The nose of a spraying drone needs one structure for its radar and two circuit boards; 12,000 a year. Datum: the craft's centre at arm height, y forward, z up. It bolts onto a beam whose top is at z = 37.5 and whose front is at y = 206, with M5 threads at x = ±42, y = 182 and 196. A 620 g radar, centred at y = 418, hangs from M4 threads at x = ±15, y = 349 and 362, its seat at z = 37.5. The boards, each 56 x 112 mm, are centred at y = 275, and each has a 14 mm opening for leads at x = 0, y = 229. One lies at z = 45, with holes 22 and 50 mm from its centre; the other hangs below z = 29, with holes at 22 and 36 mm. Both need a sealed room, closed by a lid over the upper board, on a 66 x 127 mm foam gasket, and by a cover with a gasket under the lower one. A hood is screwed on at x = ±41, y = 213 and x = ±26, y = 351, at z = 60. Leads come from the beam at z = 0 and leave by three M12 glands. Full thrust on the empty craft, 1760 N on 46 kg, gives 3.9 g.

Deck, board room and posts in one piece call for die casting in A380. The mould parts at the deck's underside, and the holes are drilled and tapped later.

The deck is 3.5 mm thick and reaches from the beam to the radar. Under it hangs an open box, 72 x 128 mm and 43.5 mm deep, with walls of 2.2 to 3.8 mm because of the draft. It houses the lower board and stiffens the deck. A window joins it to the upper board, so both share one sealed room. A notch in its rear wall takes the harness, and drilled holes square to the side walls take the glands.

Ahead of the box the deck stands alone. The radar at 3.9 g is 24 N, 79 mm away; on a section 91 x 3.5 mm that is about 10 MPa. Two ribs on top, 16 mm high, run from the beam to over the box and stiffen the deck where it leaves the beam. Four 19 mm posts carry the hood.

CAD program (CadQuery, mm):

```python
"""Nose frame. Origin and z are the brief's, but here forward is -y, and +x is the craft's left."""

import math
import cadquery as cq

BOTH = (1, -1)
DRAFT = 1
PITCH = {3: 0.5, 4: 0.7, 5: 0.8, 6: 1, 8: 1.25}  # ISO metric coarse
CLEAR = {3: 3.4, 4: 4.5, 5: 5.5, 6: 6.6, 8: 9}

DECK = 37.5  # crossbeam, above and below the arm axes
NOSE_SCREWS = [(x * 42, -y) for x in BOTH for y in (182, 196)]
NOSE_FROM, NOSE_TO, NOSE_T = 174, 372, 3.5
BAY_Y, BAY_L, BAY_W, BAY_BOTTOM = 275, 128, 72, -6  # the boards' bay, above and below the nose deck
FLIGHT_SCREWS = [(x * 22, y * 50 - BAY_Y) for x in BOTH for y in BOTH]
FLIGHT_BOARD_Z = 45
HUB_SCREWS, HUB_BOARD_Z = [(x * 22, y * 36 - BAY_Y) for x in BOTH for y in BOTH], 29
RADAR_SCREWS = [(x * 15, -y) for x in BOTH for y in (349, 362)]
HOOD_SCREWS, HOOD_POST = [(x * a, -y) for x in BOTH for a, y in ((41, 213), (26, 351))], 19
NOSE_BOARD_WAY = (0, 46, 14)


def lean(length, draft=DRAFT):
    return abs(length) * math.tan(math.radians(draft))


def level(z):
    return cq.Workplane("XY", origin=(0, 0, z))


def drafted(foot, tip, start, end):
    """A ruled block from one sketch at start to another at end."""
    return level(start).placeSketch(foot, tip.moved(cq.Location(cq.Vector(0, 0, end - start)))).loft(ruled=True)


def centred(width, height, radius=0):
    sketch = cq.Sketch().rect(width, height)
    return sketch.vertices().fillet(radius) if radius else sketch


def pad(width, height, start, end, draft=DRAFT, radius=0, at=(0, 0)):
    """A rectangular block that narrows from start to end."""
    by = lean(end - start, draft)
    tip = centred(width - 2 * by, height - 2 * by, radius and radius - by)
    return drafted(centred(width, height, radius), tip, start, end).translate((*at, 0))


def peg(places, d, start, end, draft):
    """Round bosses of diameter d at start."""
    direction = cq.Vector(0, 0, math.copysign(1, end - start))
    cone = cq.Solid.makeCone(d / 2, d / 2 - lean(end - start, draft), abs(end - start), cq.Vector(0, 0, 0), direction)
    return level(start).pushPoints(places).eachpoint(cone, True)


def deck_plan(by=0):
    """The deck's outline, every side moved in by that much."""
    slant = math.atan2(54 - 43, NOSE_TO - 226)
    half = [
        (43 - by * math.tan(math.pi / 4 - slant / 2), -NOSE_TO + by),
        (54 - by, -226 + by * math.tan(slant / 2)),
        (54 - by, -NOSE_FROM - by),
    ]
    points = half + [(-x, y) for x, y in reversed(half)]
    return (
        cq.Sketch()
        .polygon(points + points[:1])
        .vertices(">>Y[1]")
        .fillet(20 - by)
        .reset()
        .vertices("<Y or >Y")
        .fillet(6 - by)
        .reset()
    )


NOSE_TOP = DECK + NOSE_T
SIDE_WAY_Z, BAY_WALL = 9, 3
SIDE_WAYS = {"left": (1, 258), "right": (-1, 258), "radar": (-1, 281)}
HARNESS_WALL = BAY_Y - BAY_L / 2 + lean(DECK)  # a notch in the bay's rear wall

frame = drafted(deck_plan(), deck_plan(lean(NOSE_T, 2)), DECK, NOSE_TOP)

# two ribs stiffen the deck where it leaves the crossbeam
rib_side = (
    cq.Workplane("YZ", origin=(-50, 0, 0))
    .polyline([(-NOSE_FROM - 2, NOSE_TOP), (-196, NOSE_TOP + 16), (-218, NOSE_TOP + 16), (-256, NOSE_TOP)])
    .close()
    .extrude(100)
    .edges("|X and >Z")
    .fillet(8)
)
for x in BOTH:
    rib = pad(3.2, 120, NOSE_TOP, NOSE_TOP + 20, at=(x * 35.4, -220)).union(
        pad(5.6, 7.2, NOSE_TOP, NOSE_TOP + 20, at=(x * 38, HOOD_SCREWS[0][1]))
    )
    frame = frame.union(rib.intersect(rib_side))

bay_at = (0, -BAY_Y)
frame = frame.union(pad(BAY_W, BAY_L, DECK, BAY_BOTTOM, radius=8, at=bay_at))
frame = frame.cut(
    pad(BAY_W - 2 * BAY_WALL, BAY_L - 2 * BAY_WALL, BAY_BOTTOM, DECK, radius=8 - BAY_WALL, at=bay_at)
)
harness_way = (
    cq.Workplane("XZ", origin=(0, 2 - HARNESS_WALL, 0))
    .polyline([(14, BAY_BOTTOM), (13, 8), (-13, 8), (-14, BAY_BOTTOM)])
    .close()
    .extrude(8)
    .edges("|Y and >Z")
    .fillet(4)
)
frame = frame.cut(harness_way)

frame = (
    frame.union(peg(FLIGHT_SCREWS, 7, NOSE_TOP, FLIGHT_BOARD_Z, 3))
    .union(peg(HOOD_SCREWS, 8.4, NOSE_TOP, NOSE_TOP + HOOD_POST, 1.5))
    .union(peg(HUB_SCREWS, 7.4, DECK, HUB_BOARD_Z, 3))
)
# leads to the flight computer
frame = frame.cut(pad(24, 14, DECK - 1, NOSE_TOP + 1, 3, radius=3, at=(0, NOSE_BOARD_WAY[1] - BAY_Y)))

# square to the bay's leaning side walls
for x, y in SIDE_WAYS.values():
    at = (x * (BAY_W / 2 - lean(DECK - SIDE_WAY_Z)), -y, SIDE_WAY_Z)
    along = (-x * math.cos(math.radians(DRAFT)), 0, math.sin(math.radians(DRAFT)))
    side_way = cq.Workplane(cq.Plane(at, (0, 1, 0), along)).workplane(offset=-0.5).circle(12.2 / 2).extrude(5.5)
    frame = frame.cut(side_way)

# A thread is plain at its major diameter
for places, top, d, depth in (
    (NOSE_SCREWS, NOSE_TOP, CLEAR[5], 5),
    (RADAR_SCREWS, NOSE_TOP, CLEAR[4], 5),
    (HOOD_SCREWS, NOSE_TOP + HOOD_POST, 3.8, HOOD_POST + 5),
    (FLIGHT_SCREWS, FLIGHT_BOARD_Z, 3, 9),
):
    frame = frame.cut(level(top + 0.5).pushPoints(places).circle(d / 2).extrude(-depth - 0.5))

# under a blind one the drill goes three pitches on
core, deep = 3 / 2 - PITCH[3] / 2, 7 + 3 * PITCH[3]
blind_tap = (
    cq.Workplane("XZ")
    .polyline([(0, -0.5), (1.5, -0.5), (1.5, 7), (core, 7), (core, deep), (0, deep + 0.6 * core)])
    .close()
    .revolve(360, (0, 0, 0), (0, 1, 0))
)
frame = frame.cut(level(HUB_BOARD_Z).pushPoints(HUB_SCREWS).eachpoint(blind_tap.val(), True))

result = frame
```
